We need the outer wall of a small robot's right gearbox. Datum: wheel axis and case rim; x ahead, y up, z outward.

The case's outline is R19 about the axis below, straight at x -19 and y 21, then slopes from x 23.6 to R14.3 about (26.4, -4.65). Its rim has 1.7 mm pilot holes at (-15.5, 17.5), (13, 17.5), (13, -16) and (28.2, 10.4). Dowels of 2 mm stand 2 mm proud at (-10.8, 17.5) and (22.8, 16.7).

The cover holds the axle's outer bush: 8 mm, 3 long, with its 12 mm flange inside. It also holds one end of a 3.5 mm cross rod at (2, 26), which ends at z -0.3, has an M2 thread and is lowered in from above. The wheel's hub and tyre begin at z 5.

The bush carries 59 N in a knock, the rod's end 10 N. Build rate: 20 a year.

The cover has to place a bush, close the case and catch a rod, all within 5 mm of the wheel. I print it in PA12, 2 mm thick, to the case's outline. Round the bush a 13 mm boss rises to 3 mm, so the whole bush is held: 59 N on 8 x 3 mm is 2.5 MPa. That leaves 2 mm to the hub.

Dowel holes of 2.05 mm set the position, and the four screw holes are 2.6 mm, so the screws only clamp. A print in PA12 is true to about 0.2 mm, too coarse for the dowels and for the bush's press fit. The program draws these holes at their finished size; for the print they must be 1.7 mm and 7.7 mm, and are then reamed to 2.05 mm and 8 mm.

For the rod an ear of R4 stands above the outline, with a 2.4 mm hole for an M2 screw. On its inner side a half-round saddle reaches 3 mm inward. It is open at the top, with 0.25 mm of play round the rod, so the rod lies in place while the screw is started. A pocket 1 mm deep holds the washer under the rod's end.

CAD program (build123d, mm):

```python
"""Right gear cover."""

import functools
import math
from build123d import *

BOARD_X = 16  # rear face
BOARD_T = 1.6
BOARD_FRONT = BOARD_X + BOARD_T
M2_HOLE = 2.4
TAPPING_HOLE = 2.6  # for screws of 2.2
MODULE = 0.8
PINION_TEETH = 27
OUTPUT_TEETH = 40
CENTRES = MODULE * (PINION_TEETH + OUTPUT_TEETH) / 2
MOTOR_WAY = -10  # from the axle


def polar(length, angle, start=(0, 0)):
    return start[0] + length * math.cos(math.radians(angle)), start[1] + length * math.sin(math.radians(angle))


AXLE_AT = (0, 0)
MOTOR_AT = polar(CENTRES, MOTOR_WAY)
EDGE = 0.3  # lead-in of bores and shaft ends
FLANGED_BUSH_OD = 8  # housing bore
FLANGED_BUSH_L = 4  # length in all, flange included
FLANGED_BUSH_FLANGE = 12  # flange diameter
FLANGED_BUSH_T = 1  # flange thickness
BUSH_L = FLANGED_BUSH_L - FLANGED_BUSH_T  # under its flange
CASE_R = 19  # about the axle
CASE_TOP = 21
CASE_CORNER = 2
COVER_T = 2
NOSE_R = CASE_R + MOTOR_AT[1]  # about the motor
LUG_T = 6
COVER_SCREWS = [(-15.5, 17.5), (13, 17.5), (13, -16), (28.2, 10.4)]
DOWELS = [(-10.8, 17.5), (22.8, 16.7)]  # they keep the two bushes in line
DOWEL_D = 2
DOWEL_HOLE_D = DOWEL_D + 0.05
M2_WASHER = (2.2, 5, 0.3)
ROD_AT = (2, 26)
ROD_D = 3.5
EAR_R = 4
SADDLE_L, SADDLE_POCKET, SADDLE_PLAY = 3, 1, 0.25
FOOT = (Align.CENTER, Align.CENTER, Align.MIN)
HEAD = (Align.CENTER, Align.CENTER, Align.MAX)


def bore_through(d, length, foot=0, lead_in=EDGE):
    """A bore along z with a lead-in at each end, as a solid to subtract."""
    with BuildSketch(Plane.XZ, mode=Mode.PRIVATE) as section:
        top = foot + length
        Polygon((0, foot), (d / 2 + lead_in, foot), (d / 2, foot + lead_in), (d / 2, top - lead_in), (d / 2 + lead_in, top), (0, top), align=None)
    return Solid.revolve(section.sketch.face(), 360, Axis.Z)


def case_sketch(inset=0):
    """Round about the axle, square at the top rear, and sloping to a nose round the motor."""
    shoulder = (BOARD_FRONT + LUG_T, CASE_TOP)
    run, rise = shoulder[0] - MOTOR_AT[0], shoulder[1] - MOTOR_AT[1]
    touch = math.degrees(math.atan2(rise, run) - math.acos(NOSE_R / math.hypot(run, rise)))
    with BuildSketch(mode=Mode.PRIVATE) as outline:
        with BuildLine():
            Polyline(polar(NOSE_R, touch, MOTOR_AT), shoulder, (-CASE_R, CASE_TOP), (-CASE_R, 0))
            CenterArc(AXLE_AT, CASE_R, 180, 90)
            Line((0, -CASE_R), (MOTOR_AT[0], -CASE_R))
            CenterArc(MOTOR_AT, NOSE_R, -90, 90 + touch)
        make_face()
        fillet(outline.vertices().sort_by_distance((-CASE_R, CASE_TOP, 0))[0], CASE_CORNER)
        if inset:
            offset(amount=-inset)
    return outline.sketch


BUSH_BOSS_D = FLANGED_BUSH_FLANGE + 1


@functools.cache
def make_right_gear_cover():
    """z = 0 lies on the case's rim"""
    with BuildPart() as cover:
        with BuildSketch():
            add(case_sketch())
            with Locations(ROD_AT):  # ear for the tie rod
                Circle(EAR_R)
                Rectangle(2 * EAR_R, 2 * EAR_R, align=(Align.CENTER, Align.MAX))
        extrude(amount=COVER_T)
        chamfer(cover.edges().group_by(Axis.Z)[-1], 0.4)
        Cylinder(BUSH_BOSS_D / 2, BUSH_L, align=FOOT)
        with BuildSketch():  # saddle that the tie rod drops into
            with Locations(ROD_AT):
                Circle(EAR_R)
                Circle(ROD_D / 2 + SADDLE_PLAY, mode=Mode.SUBTRACT)
                Rectangle(2 * EAR_R, EAR_R, align=(Align.CENTER, Align.MAX), mode=Mode.INTERSECT)
        extrude(amount=-SADDLE_L)
        with Locations(ROD_AT):  # pocket for the washer under the rod's end
            Cylinder(M2_WASHER[1] / 2 + SADDLE_PLAY, SADDLE_POCKET, align=HEAD, mode=Mode.SUBTRACT)
        add(bore_through(FLANGED_BUSH_OD, BUSH_L), mode=Mode.SUBTRACT)
        with Locations(*DOWELS):
            add(bore_through(DOWEL_HOLE_D, COVER_T), mode=Mode.SUBTRACT)
        with Locations(*[(*at, COVER_T) for at in COVER_SCREWS]):
            Hole(TAPPING_HOLE / 2, COVER_T)
        with Locations((*ROD_AT, COVER_T)):
            Hole(M2_HOLE / 2, COVER_T)
    return cover.part


result = make_right_gear_cover()
```
